On the closing side of a framed sliding leaf, 2,000 mm high and 33 mm deep, this upright joins three rails, holds the edges of two 6 mm panes and carries the handles. The rails butt against its inner face; heights are from the leaf's middle. Each rail end offers two ports for 4.2 mm tapping screws, at ±21, ±979 and ±989 mm, in the middle of the depth. The panes sit in rubber channels 10 mm wide and 12 mm deep. Two M6 screws at ±90 mm pass from a pull at the back to a handle 24 mm wide at the front, through spacer sleeves 11 mm across and 31 mm long, and the handle may be pulled with 150 N.

A constant section 2,000 long with a glazing groove suits an extrusion. It is in 6063, sawn, drilled in a jig and powder coated. The hollow is 40 x 33 with 2 mm walls, which gives the 24 wide handle a flat seat on its middle line. The inner edge has a groove 10 wide and 12 deep for the rubber channel.

The frame screws go in from the outer edge. Their 8 mm heads pass through 8.5 holes in the outer wall and seat on the groove's floor, 26 in. A 32 long screw then reaches 18 into the rail's port, and no head stands out on the closing edge.

Two handle screws would crush a hollow with 2 mm walls. The back wall therefore has 11.5 holes that let the sleeves in, while the front wall has only 6.6 holes. Each sleeve bears on the inside of the front wall and ends flush with the back, so the clamping force goes through the sleeve.

The model, in OpenSCAD:

```openscad
// Handle stile.

$fn = 96;

CLEAR = [[3.5, 4], [4, 4.5], [4.2, 4.5], [5, 5.5], [6, 6.6], [8, 9]];
LEAF_H = 2000;
LEAF_D = 33;
SASH = 40;
MID_SASH = 80;
WALL = 2;
RAIL_WALL = 4;
GROOVE_W = 10;
GROOVE_D = 12;
PORT_OFF = 7;
ACCESS = 8.5;
RAIL_PORTS = [RAIL_WALL + PORT_OFF, SASH - GROOVE_D - PORT_OFF];
MID_PORTS = [GROOVE_D + PORT_OFF, MID_SASH - GROOVE_D - PORT_OFF];
FRAME_SCREWS_Z = concat(
    [for (side = [-1, 1], u = RAIL_PORTS) side * (LEAF_H / 2 - u)],
    [for (u = MID_PORTS) u - MID_SASH / 2]
);
HANDLE_PITCH = 180;
HANDLE_Z = [-HANDLE_PITCH / 2, HANDLE_PITCH / 2];
SLEEVE_HOLE = 11.5;
eps = 0.01;

// Cutters for the frame screws, from x = 0 inwards.
module frame_holes(d, depth) {
    for (z = FRAME_SCREWS_Z)
        translate([-eps, 0, z])
            rotate([0, 90, 0])
                cylinder(d = d, h = depth + 2 * eps);
}

// Cutters for the handle, from the plane at y towards the front.
module handle_holes(y, d, depth) {
    for (z = HANDLE_Z)
        translate([SASH / 2, y + eps, z])
            rotate([90, 0, 0])
                cylinder(d = d, h = depth + 2 * eps);
}

// Hollow profile with a glazing groove at x = SASH.
module profile() {
    // the cavity runs round the walls of the groove
    x0 = WALL;
    x1 = SASH - GROOVE_D - WALL;
    x2 = SASH - WALL;
    y1 = GROOVE_W / 2 + WALL;
    y2 = LEAF_D / 2 - WALL;

    difference() {
        offset(r = 1) offset(delta = -1)
            translate([0, -LEAF_D / 2])
                square([SASH, LEAF_D]);
        translate([SASH, 0])
            square([2 * GROOVE_D, GROOVE_W], center = true);
        polygon([
            [x0, -y2], [x2, -y2], [x2, -y1], [x1, -y1],
            [x1, y1], [x2, y1], [x2, y2], [x0, y2]
        ]);
    }
}

// The profile and its screw holes.
module stile() {
    difference() {
        linear_extrude(height = LEAF_H, center = true)
            profile();
        frame_holes(ACCESS, WALL);
        frame_holes(lookup(4.2, CLEAR), SASH);
        handle_holes(WALL - LEAF_D / 2, lookup(6, CLEAR), WALL);
        handle_holes(LEAF_D / 2, SLEEVE_HOLE, WALL);
    }
}

stile();
```
